The slim end of a surgical robot's forearm: it rolls, carries the wrist, and lets six ropes through. It enters the wound, so from 100 mm on it may be no thicker than 25 mm.

All distances run forward from the elbow axis.
- Bearings: 20 × 27 × 4 at 57 mm, and 20 × 32 × 7 at 72.5 mm, which takes the ropes' thrust: 660 N, and an estimated 1,050 N with the forearm rolled half round.
- Drive wheel between 45.5 and 57 mm, peak 2.7 N m.
- A loose stop ring at 43.1 to 45.1 mm, bore 20.4 mm, has a tab 20° wide reaching in to 8.7 mm radius. Your part must push it round.
- Wrist: a 3 mm cross pin at 180 mm carries a stack 14.64 mm wide with washers of 15.2 mm, slid in from the front as one. The washers lie within 2.8 mm of its middle; outside them run idlers of 12.2 mm. The wrist bends 78° each way.
- A gland of 17 mm, fitted from the rear, shuts the way to the wrist and must seat at 169.7 mm.

The tips, at 239 mm, carry 13 N in any direction. Splashed and wiped; twenty a year.

Starting from the gland, the bore is 17 mm. An outside of 22 mm then gives a wall of 2.5 mm. The weakest round section is at the front bearing, 20 mm outside: 13 N × 160 mm bends it with 5.5 MPa, and the ropes' thrust adds at most 12 MPa. That is little for 6061, so I turn it from bright bar and drill it deep.

The bore stops at 169.7 mm, and the solid end becomes the fork, so the gland has a shoulder to seat on. A slot 12 mm wide opens into a pocket of 14.7 mm for the wrist's stack. From 3 mm behind the pin forward the fork is open at full width, which lets the stack slide in. The nose is rounded and tapers to 1 mm cheeks. Their inner face and the outside meet at 48°, and at the tip at only 33°; left sharp, such edges can cut tissue and gloves. So all edges that run along the outside of the fork are rounded by 0.3 mm. Its other outer edges have 75° at the mouths of the pin's hole and 90° or more elsewhere, and are rounded as much by hand.

At the rear, two flats 19 mm across take the wheel's torque without a key; they leave 1 mm of wall. A dog of 20° stands behind them and pushes the stop ring's tab.

CAD program (FreeCAD, mm):

```python
"""Forearm tube. Rolls in two bearings; z runs forward from the elbow axis."""

import math
import FreeCAD as App
import Part
from FreeCAD import Vector

WRIST_Y = 180  # elbow to wrist
BEARING = {  # ISO 15
    "6704": (20, 27, 4), "71804": (20, 32, 7),
}
LEAD_IN = 0.3
SLIP = 0.04  # off the diameter of a pilot
PRESS = 0.02  # interference of a pin
BEARING_FIT = 0.015  # interference of a pressed ring: k5 to m5, N7
X = Vector(1, 0, 0)
Z = Vector(0, 0, 1)

CHAMBER_FLOOR = 43
CHASSIS_FACE = 57
TUBE_BEARINGS = (CHASSIS_FACE, 72.5)
TUBE_D = 22
TUBE_BORE = 17
TUBE_START = 45.5
TUBE_FLATS = 19
DOG_ARC = 20
STOP_RING_Z = CHAMBER_FLOOR + 0.1
SLOT_W, SLOT_BACK, FORK_END, FORK_BLEND = 12, 10.5, 7, 28
FORK_ROOM, FORK_ROOM_H, FORK_LIPS = 14.7, 14.8, 3  # the wrist's idlers lie in a pocket behind the slot's lips, which end FORK_LIPS before its axis
CHEEK_ROUND = 0.3  # on the sharp edges along the fork, which enters the wound; its other outer ones are rounded as much by hand
SEAL_FRONT = WRIST_Y - SLOT_BACK + 0.2
WRIST_PIN = 3


def slab(xs, ys, zs, radius=0):
    """A block between two values of x, y and z, its upright edges rounded."""
    block = Part.makeBox(
        abs(xs[1] - xs[0]), abs(ys[1] - ys[0]), abs(zs[1] - zs[0]),
        Vector(min(xs), min(ys), min(zs)),
    )
    if radius:
        block = block.makeFillet(radius, [e for e in block.Edges if e.BoundBox.ZLength > 1e-3])
    return block


def both(size):
    return -size, size


FAR = both(200)

journal = (BEARING["71804"][0] + BEARING_FIT) / 2
shoulder, end = TUBE_BEARINGS[1] + BEARING["71804"][2], WRIST_Y + FORK_END
slot, step, slip, bend = WRIST_Y - SLOT_BACK, TUBE_BEARINGS[0], (BEARING["6704"][0] - SLIP) / 2, (TUBE_D / 2, WRIST_Y - 1)
dog, flat = STOP_RING_Z + 0.2, (TUBE_FLATS - SLIP) / 2

# the bend between the tube and the taper of the fork, rounded by FORK_BLEND
tip = FORK_ROOM / 2 + 1
turn = math.atan2(bend[0] - tip, end - bend[1])
centre = Vector(0, bend[0] - FORK_BLEND, bend[1] - FORK_BLEND * math.tan(turn / 2))
blend = [centre + Vector(0, math.cos(a), math.sin(a)) * FORK_BLEND for a in (0, turn / 2, turn)]

# half section (radius, height), its square outside corners chamfered
corners = [Vector(0, r, z) for r, z in (
    (tip, end), (0, end), (0, SEAL_FRONT), (TUBE_BORE / 2, SEAL_FRONT),
    (TUBE_BORE / 2, dog + LEAD_IN), (TUBE_BORE / 2 + LEAD_IN, dog),
    (slip - LEAD_IN, dog), (slip, dog + LEAD_IN),
    (slip, step), (journal, step), (journal, shoulder),
    (TUBE_D / 2 - LEAD_IN, shoulder), (TUBE_D / 2, shoulder + LEAD_IN),
)]
outline = Part.makePolygon([blend[2]] + corners + [blend[0]])
section = Part.Face(Part.Wire(outline.Edges + [Part.Arc(*blend).toShape()]))
tube = section.revolve(Vector(0, 0, 0), Z, 360)

around = Part.makeCylinder(TUBE_D, TUBE_START - dog, Vector(0, 0, dog), Z, 360 - DOG_ARC)
tube = tube.cut(around.rotated(Vector(0, 0, 0), Z, DOG_ARC / 2))
for side in (-1, 1):
    tube = tube.cut(slab(FAR, (side * flat, side * TUBE_D), (dog, step - 0.5)))
tube = tube.cut(slab(both(SLOT_W / 2), FAR, (slot, end)))
tube = tube.cut(slab(both(FORK_ROOM / 2), both(FORK_ROOM_H / 2), (SEAL_FRONT, end), 2.1))
tube = tube.cut(slab(both(FORK_ROOM / 2), FAR, (WRIST_Y - FORK_LIPS, end)))
tube = tube.cut(Part.makeCylinder((WRIST_PIN - PRESS) / 2, TUBE_D, Vector(-TUBE_D / 2, 0, WRIST_Y), X))
tube = tube.removeSplitter()

along = [edge for edge in tube.Edges if edge.CenterOfMass.z > slot and edge.BoundBox.ZLength > 1]
# of these, the edges of the pin's hole and of the pocket are left out; the hole's mouths are rounded by hand
tube = tube.makeFillet(CHEEK_ROUND, [
    edge for edge in along
    if abs(edge.CenterOfMass.y) > (WRIST_PIN if edge.CenterOfMass.z > WRIST_Y - FORK_LIPS else FORK_ROOM_H / 2)
])

result = tube
Part.show(result)
```
